- Needed: the soft part of a guitar capo that presses six steel strings onto the fingerboard. 100,000 a year.
- It goes on a metal arm of 5 x 5 mm section with 0.8 mm edge radii. The arm's middle line is curved to 550 mm radius, hollow side toward the strings, and runs 51.4 mm from the end of a tight bend to a sawn end, whose edges must be covered.
- Strings: outer ones up to 45 mm apart, on fingerboards of 300 to 500 mm radius.
- Load: 80 N in total, held for hours.
- It must not turn or creep along the arm, yet a player should be able to renew it.
- Sweat, and 60 °C in a parked car.

A tube of EPDM rubber grips the arm by its own stretch, so it needs no glue and pulls off when worn. The bore is 4.6 mm square, 0.4 mm under the bar, and its flat sides stop it from turning.

The length is 50.8 mm, which gives nearly 3 mm beyond the widest strings at each end. Started about 1 mm from the bend, it reaches 0.5 mm past the sawn end and covers its edges.

Most of the rubber is where it works: 3.3 mm toward the strings and 1.5 mm on the other three sides. The string face follows the arm at 544 mm radius. On a 300 mm fingerboard the outer strings then lag the middle by 0.38 mm, which the thick wall must make up; that needs a test.

The two edges away from the strings are rounded to 1.6 mm and the free end to 0.8 mm, for the hand. It is compression moulded on its side round a curved mandrel.

CAD program (CadQuery, mm):

```python
"""Sleeve. Origin in the middle of its bore; the strings lie toward -Z."""

import cadquery as cq

BAR_DEPTH, BAR_EDGE = 5, 0.8
BAR_WIDTH = 5
ARM_R = 550
ARM_ANGLE = 5.35  # the arm ends just inside the sleeve
SLEEVE_LENGTH = 50.8
SLEEVE_WIDTH = 7.6
SLEEVE_TOP, SLEEVE_FACE = 1.3, 3.1  # walls: away from the strings, and toward them
SLEEVE_SHOULDER, SLEEVE_TIP_R = 1.6, 0.8
SLEEVE_STRETCH = 0.4  # the bore is moulded this much under the bar


def along_arm(section):
    """A section carried along the top arm's curve, ARM_ANGLE to each side of the origin."""
    return (
        cq.Workplane("YZ")
        .placeSketch(section)
        .revolve(2 * ARM_ANGLE, (0, -ARM_R), (1, -ARM_R))
        .rotate((0, 0, -ARM_R), (0, 1, -ARM_R), -ARM_ANGLE)
    )


bore = (
    cq.Sketch()
    .rect(BAR_WIDTH - SLEEVE_STRETCH, BAR_DEPTH - SLEEVE_STRETCH)
    .vertices()
    .fillet(BAR_EDGE)
)

section = (
    cq.Sketch()
    .push([(0, (SLEEVE_TOP - SLEEVE_FACE) / 2)])
    .rect(SLEEVE_WIDTH, SLEEVE_TOP + BAR_DEPTH + SLEEVE_FACE)
    .reset()
    .vertices(">Y")
    .fillet(SLEEVE_SHOULDER)
)

sleeve = (
    along_arm(section)
    .intersect(cq.Workplane("XY").box(SLEEVE_LENGTH, 2 * SLEEVE_WIDTH, 40))
    .faces("<X")
    .edges()
    .fillet(SLEEVE_TIP_R)
    .cut(along_arm(bore))
)

result = sleeve
```
